A floor-scrubbing robot hangs its brush deck and its squeegee on swinging links under a steel base plate. Two of these parts, one each side, carry the links' shafts. Heights are from the underside of the base plate, lengths from the shaft line.

- Two 10 mm shafts, 34 and 84 mm below the plate, one above the other.
- The plate is 10 mm thick and has a slot 24.2 mm long and 10 mm wide, centred 12 mm ahead of the shaft line. The slot's inner side, toward the middle of the machine, lies 0.4 mm outboard of the inner bushes' faces.
- Link bushes leave a space 5 mm wide for the part.
- If the deck strikes an edge at full drive force, each part takes 570 N rearward at the lower shaft and 235 N forward at the upper.
- Both parts' holes must line up once the frame is finished.
- Splashes of water and detergent.
- 2,000 a year.

The part is a short bracket bent in its own plane, so a flat plate on edge does the job. I laser-cut it from 4 mm S235, which welds to the base and leaves 1 mm of play between the bushes.

The load grows toward the base, and so does the outline: 26 mm across the foot before its corners are rounded, 62 mm at the weld. At the upper hole the moment is 570 × 50 = 28,500 N·mm on a section about 50 mm deep, or roughly 18 MPa. Stiffness and weld length set the width, not strength.

A 24 mm tab enters the slot by 6 mm and sets the plate lengthwise. Crosswise the slot is 6 mm wider than the plate, so the tab must be held against the slot's inner side for welding, which leaves 0.4 mm to the inner bushes and 0.6 mm to the outer ones. The rest of the slot takes a plug weld. The holes are 10.1 mm. They are drilled through both cheeks together after welding, because heat would pull holes cut earlier out of line. Powder coat follows, with the holes plugged: a coat 0.08 mm thick would narrow them to 9.94 mm, and the 10 mm shafts would not go in. That leaves bare steel in the holes, so they are greased against splashes when the shafts go in.

The part in build123d (millimetres):

```python
"""Pivot cheek. Hangs under the base, and carries the shafts of all four links.

z counts from the floor, and the base plate's underside lies at z = 194; y = 0 is the shaft line, and +y points ahead.
"""

from build123d import *

SIDE = Plane.YZ  # sketches in y, z; heights are x
BELT_Z = 204
STEEL_T = 4
BASE_T = 10
BASE_Z = BELT_Z - BASE_T
TAB = 24
TAB_L = 6
CHEEK_TAB_Y = 12
PIVOTS_Z = (110, 160)
PIN_HOLE = 10.1


def rounded(points, r=0, grow=0):
    """A polygon with corners of radius r, grown all round."""
    with BuildSketch() as sketch:
        with BuildLine():
            Polyline(*points, close=True)
        make_face()
        if r:
            fillet(sketch.vertices(), r)
        if grow:
            offset(amount=grow)
    return sketch.sketch


def oblong(width, height, r, at=(0, 0), angle=0):
    with BuildSketch() as sketch:
        with Locations(at):
            if 2 * r >= min(width, height):
                Circle(width / 2) if width == height else SlotOverall(max(width, height), min(width, height), rotation=angle + 90 * (height > width))
            else:
                RectangleRounded(width, height, r, rotation=angle)
    return sketch.sketch


def disc(d, at=(0, 0)):
    return oblong(d, d, d, at)


def holes(d, spots):
    return [disc(d, at) for at in spots]


def tab(at, across=False):
    """A tab that stands out to each side of a plate's edge, which runs along x, or across it."""
    with BuildSketch() as sketch:
        with Locations(at):
            Rectangle(TAB, 2 * TAB_L, rotation=90 * across)
    return sketch.sketch


with BuildPart() as cheek:
    with BuildSketch(SIDE) as outline:
        add(rounded([(40, BASE_Z), (13, PIVOTS_Z[0] - 14), (-13, PIVOTS_Z[0] - 14), (-22, BASE_Z)]))
        fillet(outline.vertices().group_by(Axis.Y)[0], 12)
        add(tab((CHEEK_TAB_Y, BASE_Z)))
        add(holes(PIN_HOLE, [(0, z) for z in PIVOTS_Z]), mode=Mode.SUBTRACT)
    extrude(amount=STEEL_T)

result = cheek.part
```
